This housing is a robot's elbow: it pivots on the lower arm, carries the forearm, and is tilted by a link at its tail.

Datum: the roll axis, straight above the elbow pivot; x forward, y sideways, z up; in mm.
- Elbow pivot: along y at z = -165, in a fork 186 wide; two tapered bearings of 110 outside x 25, with 110 x 10 seals outside them.
- Link pin: 55, along y at x = -310, z = -165; link eye 116 across and 64 wide.
- Roll gearbox: 200 pilot, face at x = 70, 24 M8 screws on a 218 circle.
- Three motors, 130 square, 110 pilots, facing x = -110, at (y, z) = (-119, 0), (144, 0) and (12.5, 42).
- Gears on the roll axis up to 198 across, in grease, between x = -82 and -8.
- Roll pinion, on the motor at y = -119: its far end runs in a bearing 30 outside x 7, from x = -5 to 2.
- Under the motor wall, at x = -97, y = 186: a cable clamp on two M6 screws, 48 apart. On the wall's end, at y = 220, z = -68: a bracket for the tool's air and signals, on two M5 screws at x = -85.5 and -106.
- Load: 17.5 kN m about the elbow; link force up to 113 kN.
- 300 a year; IP54.

The housing ties together two pivots, a gearbox seat and a motor wall, with a sealed gear room in the middle. That calls for a cored sand casting. Ductile iron takes the link's shock loads and holds the threads.

The gear room is 204 mm across where the largest gear turns, which leaves 3 mm all round. The motor wall behind it is 24 mm thick, so the M8 threads, 15 deep, don't break through. All three motors sit on one milled plane, 131.5 mm apart sideways, with 1.5 mm between their flanges.

The elbow hub is 150 mm across, which leaves 20 mm of iron round the bearings. It is 180 mm wide and clears the fork by 3 mm a side. The tail ends in a clevis with a 70 mm gap, and is open below for its core.

The seats of each pivot are ground in line, because a tilted bearing would spoil the preload.

The model, in CadQuery:

```python
"""Elbow housing."""

import cadquery as cq
from math import acos, cos, pi, radians, sin, tan

CRANK_LENGTH = 310
ELBOW_RISE = 165
DRAFT = 1.2  # degrees, on sand castings
STOCK = 4  # on the machined faces of castings
PITCH = {5: 0.8, 6: 1, 8: 1.25, 10: 1.5}
TAP_DRILL = {5: 4.2, 6: 5, 8: 6.8, 10: 8.5}
X, Y, Z = cq.Vector(1, 0, 0), cq.Vector(0, 1, 0), cq.Vector(0, 0, 1)


def facing(at, way, across=None):
    """A place at a point, with its z along a direction."""
    if across is None:
        across = Y if abs(way.x) > 0.9 else X
    return cq.Location(cq.Plane(at, across, way))


def pos(x, y, z=0):
    return cq.Location(cq.Vector(x, y, z))


def turn(axis, angle):
    return cq.Location(cq.Vector(0, 0, 0), axis, angle)


def up(z):
    return pos(0, 0, z)


def polar(radius, angle):
    return radius * cos(radians(angle)), radius * sin(radians(angle))


def circle_of(diameter, count, start=0):
    return [polar(diameter / 2, start + 360 * k / count) for k in range(count)]


def spread(place, points):
    return [place * pos(u, v) for u, v in points]


OVER = turn(X, 180)


def outline(points, plane="XY", origin=(0, 0, 0)):
    """A closed polygon; a third number on a point rounds that corner."""
    corners = []
    for before, here, after in zip([points[-1], *points[:-1]], points, [*points[1:], points[0]]):
        p = cq.Vector(here[0], here[1], 0)
        if len(here) > 2 and here[2]:
            a = (cq.Vector(before[0], before[1], 0) - p).normalized()
            b = (cq.Vector(after[0], after[1], 0) - p).normalized()
            half = acos(a.dot(b)) / 2
            corners.append((
                p + a * (here[2] / tan(half)),
                p + (a + b).normalized() * (here[2] / sin(half) - here[2]),
                p + b * (here[2] / tan(half)),
            ))
        else:
            corners.append((p,))
    start = corners[0][-1]
    path = cq.Workplane(plane, origin=origin).moveTo(start.x, start.y)
    for corner in [*corners[1:], corners[0]]:
        path = path.lineTo(corner[0].x, corner[0].y)
        if len(corner) == 3:
            path = path.threePointArc((corner[1].x, corner[1].y), (corner[2].x, corner[2].y))
    return path.close()


def inset(points, by):
    """The same polygon with every side moved inward."""
    hand = 1 if sum(a[0] * b[1] - b[0] * a[1] for a, b in zip(points, [*points[1:], points[0]])) > 0 else -1
    moved = []
    for before, here, after in zip([points[-1], *points[:-1]], points, [*points[1:], points[0]]):
        p = cq.Vector(here[0], here[1], 0)
        a = (p - cq.Vector(before[0], before[1], 0)).normalized()
        b = (cq.Vector(after[0], after[1], 0) - p).normalized()
        q = p + Z.cross(a + b) * (hand * by / (1 + a.dot(b)))
        moved.append((q.x, q.y, *(r - by * hand * (1 if a.cross(b).z > 0 else -1) for r in here[2:])))
    return moved


def slab(points, low, high):
    """An outline (x, z) drawn along y from low to high, with draft from the parting at 0."""
    levels = [low, 0, high] if low < 0 < high else [low, high]
    wires = [outline(inset(points, abs(t) * tan(radians(DRAFT))), "XZ", (0, t, 0)).val() for t in levels]
    return cq.Solid.makeLoft(wires, True)


def round_body(profile, place=cq.Location()):
    """A profile of (radius, z) swept round the z of a place."""
    return outline(profile, "XZ").revolve(360, (0, 0, 0), (0, 1, 0)).val().moved(place)


def drum(diameter, low, high, place):
    """A round boss with draft from the parting at 0; the diameter holds at its outer end."""
    levels, far = [low, 0, high] if low < 0 < high else [low, high], max(abs(low), abs(high))
    return round_body([(0, low), *[(diameter / 2 + (far - abs(t)) * tan(radians(DRAFT)), t) for t in levels], (0, high)], place)


def oblong(u0, u1, v0, v1, radius=0):
    return [(u, v, radius)[: 3 if radius else 2] for u, v in ((u0, v0), (u1, v0), (u1, v1), (u0, v1))]


def mirrored(half):
    """A whole outline from the half on one side of its first axis."""
    return [*half, *[(p[0], -p[1], *p[2:]) for p in half[::-1] if p[1]]]


def drilling(place, d, depth, thread=0, thread_depth=0, above=0):
    """A hole that runs down the z of its place; a cast skin may rise over the place by above."""
    r = d / 2
    wall = [(0, -depth - r / tan(radians(59))), (r, -depth)]
    if thread:
        wall += [(r, -thread_depth), (thread / 2, -thread_depth)]
    return round_body([*wall, (wall[-1][0], above + 0.1), (0, above + 0.1)], place)


def tapped(places, size, depth):
    return [drilling(p, TAP_DRILL[size], depth + 2 * PITCH[size], size, depth) for p in places]


def witness(*places):
    """Jig-drilled zero marks. Each axis has a pair, which tells the motor's turn after its encoder has lost count."""
    return [drilling(p, 4, 1.5, above=1) for p in places]


def seat(place, d, depth=0, lead=1, above=STOCK + 2):
    """A milled round face (no depth) or bore, with a lead-in at its mouth."""
    r, c = d / 2, lead * bool(depth)
    mouth = [(r, -c), (r + c, 0)] if c else []
    return round_body([(0, -depth), (r, -depth), *mouth, (r + c, above), (0, above)], place)


def flat(place, length, width, radius=8.5, above=STOCK + 2):
    """A milled oblong face or pocket, its floor at the place."""
    return cq.Workplane("XY").rect(length, width).extrude(above).edges("|Z").fillet(radius).val().moved(place)


GEAR_MODULE = 2


def centres(a, b):
    return GEAR_MODULE * (a + b) / 2


WRIST_MOTOR_PILOT = 110
WRIST_MOTOR_BOLTS = circle_of(145, 4, 45)

ROLL_REDUCER_BODY = 200
ROLL_REDUCER_FLANGE_TO = 27
ROLL_REDUCER_CASE_BOLTS = circle_of(218, 24, 7.5)
ROLL_PINION_TEETH, ROLL_GEAR_TEETH = 22, 97
ROLL_SPIGOT_AT = 105
BEND_PINION_TEETH, BEND_GEAR_TEETH = 49, 95
TWIST_PINION_TEETH, TWIST_GEAR_TEETH = 21, 23
LINK_PIN_SCREWS = circle_of(78, 3)
CLEVIS_GAP = 35
CLEVIS_FACE = 63
EYE = 116
CLEVIS_ROOM = [(-130, -110), (45, -110), (70, -10, 60), (180, 110), (150, 170), (-130, 170)]  # about the pin; the link stays clear through its buffer's stroke
ELBOW_AXIS, TAIL_PIN = (0, 0, -ELBOW_RISE), (-CRANK_LENGTH, 0, -ELBOW_RISE)
MOTOR_WALL = -110
ROLL_FACE = 97
HOUSING_FACE = ROLL_FACE - ROLL_REDUCER_FLANGE_TO
ELBOW_HUB, ELBOW_HUB_FACE = 150, 90
HOUSING_PORTS = [pos(-55, 0, 113), facing((-50, 208, 0), Y)]  # grease in and out
HUB_PORT = pos(*ELBOW_AXIS) * turn(Y, 115) * up(ELBOW_HUB / 2 + 1)  # grease for the elbow's bearings
OUTLET_SEAT, OUTLET_SCREWS = facing((-75, 220, -68), Y), [(-10.5, 0), (-31, 0)]  # of the bracket for the tool's air and signals
GEAR_CASE = [(0, -100), (60, -100), (113, -72, 10), (113, 38), (117, 46), (119, 66), (119, HOUSING_FACE + STOCK), (0, HOUSING_FACE + STOCK)]
GEAR_ROOM = [(0, -86), (50, -86), (102, -60), (102, -4), (96, -4), (96, 140), (0, 140)]
TAIL = [(-20, -102), (-CRANK_LENGTH, -108), (-CRANK_LENGTH, -220), (-20, -225)]
TAIL_BRACKET, TAIL_BRACKET_FACE, TAIL_BOSSES = [(-252, -86), (-122, -86), (-126, -154), (-256, -234)], 108, [(-222, -130), (-172, -130)]
TAIL_RECESS = [(-244, -98), (-140, -98), (-142, -144), (-244, -207)]
ROLL_MOTOR_AT, BEND_MOTOR_AT = (-centres(ROLL_PINION_TEETH, ROLL_GEAR_TEETH), 0), (centres(BEND_PINION_TEETH, BEND_GEAR_TEETH), 0)
TWIST_MOTOR_AT = polar(centres(TWIST_PINION_TEETH, TWIST_GEAR_TEETH), 73.5)
WRIST_MOTOR_SEATS = [facing((MOTOR_WALL, *at), X) for at in (ROLL_MOTOR_AT, BEND_MOTOR_AT, TWIST_MOTOR_AT)]

ARM_CLAMP_SPAN = 48  # between the screws
CLAMP_LUG = -85
HOUSING_CLAMP = pos(-97, 0, CLAMP_LUG) * turn(X, DRAFT) * facing((0, 186, 0), -Z, -X)

ELBOW_BEARING = (70, 110, 25)
B6903 = (17, 30, 7)
ELBOW_SEAL = (80, 110, 10)
LINK_SEAL = (55, 75, 8)
FLOAT = 1  # each way, for the outer ring of a bearing that does not locate its shaft


def clevis_faces(pin):
    return [facing(cq.Vector(*pin) + Y * (side * CLEVIS_FACE), Y * side) for side in (1, -1)]


def clevis_seats(pin):
    return [s for face in clevis_faces(pin) for s in (seat(face, 104), seat(face, LINK_SEAL[0], CLEVIS_FACE - CLEVIS_GAP + 1))]


def clevis_boss(pin):
    return [drum(EYE + 2, 2 - CLEVIS_FACE, CLEVIS_FACE - 2, facing(pin, Y)), drum(100, -CLEVIS_FACE - STOCK, CLEVIS_FACE + STOCK, facing(pin, Y))]


ALONG_X = facing((0, 0, 0), X)


def pinion_bulge(y, radius, front):
    """The round side of the gear case over a pinion; top, bottom and front lean for draft."""
    side = 1 if y > 0 else -1
    section = mirrored([(y + side * radius, radius - 1, radius - 3), (side * 40, radius + 3)])
    return outline(section, "YZ", (-90, 0, 0)).extrude(120).intersect(cq.Workplane(obj=slab(oblong(-100, front, -90, 90), -250, 250)))


wall = MOTOR_WALL - STOCK - 4
skin = (
    cq.Workplane(obj=round_body(GEAR_CASE, ALONG_X))
    .union(slab(oblong(wall, -70, -69, 69), -185, 210))
    .union(slab(oblong(wall + 1, -74, 0, 111), -54, 79))
    .union(slab(oblong(wall - 1, -71, CLAMP_LUG, -52), 0, 220))
    .union(cq.Workplane(obj=slab([(-80, 40), (56, 40), (56, 115), (-80, 108)], -66, 66)).edges("<Y or >Y").fillet(6))
    .union(pinion_bulge(ROLL_MOTOR_AT[0], 54, 13))
    .union(pinion_bulge(BEND_MOTOR_AT[0], 64, -22))
    .union(slab([(-78, -60), (62, -60), (62, -160), (0, -210), (-78, -160)], -80, 80))
    .union(drum(ELBOW_HUB, -ELBOW_HUB_FACE - STOCK, ELBOW_HUB_FACE + STOCK, facing(ELBOW_AXIS, Y)))
    .union(slab(TAIL, -59, 59))
)
for boss in clevis_boss(TAIL_PIN):
    skin = skin.union(boss)
skin = (
    skin.union(slab(TAIL_BRACKET, -TAIL_BRACKET_FACE, 40))
    .cut(slab(TAIL_RECESS, 0, 15).moved(pos(0, -TAIL_BRACKET_FACE - 1, 0)))
)
for x, z in TAIL_BOSSES:
    skin = skin.union(drum(30, 80, TAIL_BRACKET_FACE - 4, facing((x, 0, z), -Y)))
for z in (32, -36):
    skin = skin.union(drum(28, 170, 192, facing((-92, 0, z), -Y)))
skin = (
    skin.union(drum(26, 90, 120, facing((38, 0, 22), -Y)))
    .union(drum(28, 160, 177, facing((-38, 0, 0), -Y)))
)

room = cq.Workplane(obj=round_body(GEAR_ROOM, ALONG_X))
for place, (diameter, front) in zip(WRIST_MOTOR_SEATS, ((64, ROLL_SPIGOT_AT), (WRIST_MOTOR_PILOT + 2, 75), (64, 50))):
    pilot = WRIST_MOTOR_PILOT / 2 - STOCK
    room = room.union(round_body([(0, -12), (pilot, -12), (pilot, 26), (diameter / 2, 32), (diameter / 2, front), (0, front)], place))
room = (
    room.union(round_body(mirrored([(42, 44), (46, 50), (46, ELBOW_HUB_FACE + STOCK), (0, ELBOW_HUB_FACE + STOCK)]), facing(ELBOW_AXIS, Y)))
    .union(
        cq.Workplane("XZ", origin=(TAIL_PIN[0], CLEVIS_FACE + STOCK, TAIL_PIN[2]))
        .circle(LINK_SEAL[0] / 2 - STOCK)
        .extrude(2 * (CLEVIS_FACE + STOCK))
    )
    .union(slab(oblong(-270, -119, -107, -70), -88, 62))  # room for the motors' plugs
    .union(slab(oblong(-190, -154, -135, -100, 8), -70, -22))
    .union(slab(oblong(-250, -70, -270, -126, 20), -44, CLEVIS_GAP))  # the tail is open below
    .union(slab(CLEVIS_ROOM, -CLEVIS_GAP, CLEVIS_GAP).moved(pos(*TAIL_PIN) * OVER))
)

HOUSING_SEAT = facing((HOUSING_FACE, 0, 0), X)
HUB_FACES = [facing(cq.Vector(*ELBOW_AXIS) + Y * (side * ELBOW_HUB_FACE), Y * side) for side in (1, -1)]
HUB_DEPTH = ELBOW_SEAL[2] + ELBOW_BEARING[2]
ELBOW_HOUSING_SEATS = [
    seat(HOUSING_SEAT, 246),
    seat(HOUSING_SEAT, ROLL_REDUCER_BODY, HOUSING_FACE + 5),
    flat(facing((MOTOR_WALL, 12, 30), -X), 420, 200, above=10),
    *[seat(place * OVER, WRIST_MOTOR_PILOT, 25, above=1) for place in WRIST_MOTOR_SEATS],
    seat(WRIST_MOTOR_SEATS[0] * up(ROLL_SPIGOT_AT) * OVER, B6903[1], B6903[2] + FLOAT, above=1),
    *[s for face in HUB_FACES for s in (seat(face, ELBOW_HUB + 3), seat(face, ELBOW_BEARING[1], HUB_DEPTH), seat(face * up(-HUB_DEPTH), 98, 3, lead=0))],
    *clevis_seats(TAIL_PIN),
]
ELBOW_HOUSING_HOLES = [
    *tapped(spread(HOUSING_SEAT, ROLL_REDUCER_CASE_BOLTS), 8, 17),
    *tapped([p for place in WRIST_MOTOR_SEATS for p in spread(place * OVER, WRIST_MOTOR_BOLTS)], 8, 15),
    *tapped(spread(clevis_faces(TAIL_PIN)[0], LINK_PIN_SCREWS), 6, 15),
    *tapped(HOUSING_PORTS, 8, 15),
    *tapped([facing((x, 4 - TAIL_BRACKET_FACE, z), -Y) for x, z in TAIL_BOSSES], 10, 18),
    *tapped([facing((-92, -192, z), -Y) for z in (32, -36)], 8, 12),
    *tapped(spread(HOUSING_CLAMP, [(0, -ARM_CLAMP_SPAN / 2), (0, ARM_CLAMP_SPAN / 2)]), 6, 16),
    *tapped(spread(OUTLET_SEAT, OUTLET_SCREWS), 5, 9),
    drilling(HUB_PORT, TAP_DRILL[8], 36, 8, 9, above=2),
    *witness(pos(*ELBOW_AXIS) * turn(Y, -45) * pos(0, 5 - ELBOW_HUB_FACE, ELBOW_HUB / 2)),
]

housing = skin.cut(room)
for milled in ELBOW_HOUSING_SEATS:
    housing = housing.cut(milled)

result = cq.Workplane(obj=housing.val().cut(*ELBOW_HOUSING_HOLES).clean())
```
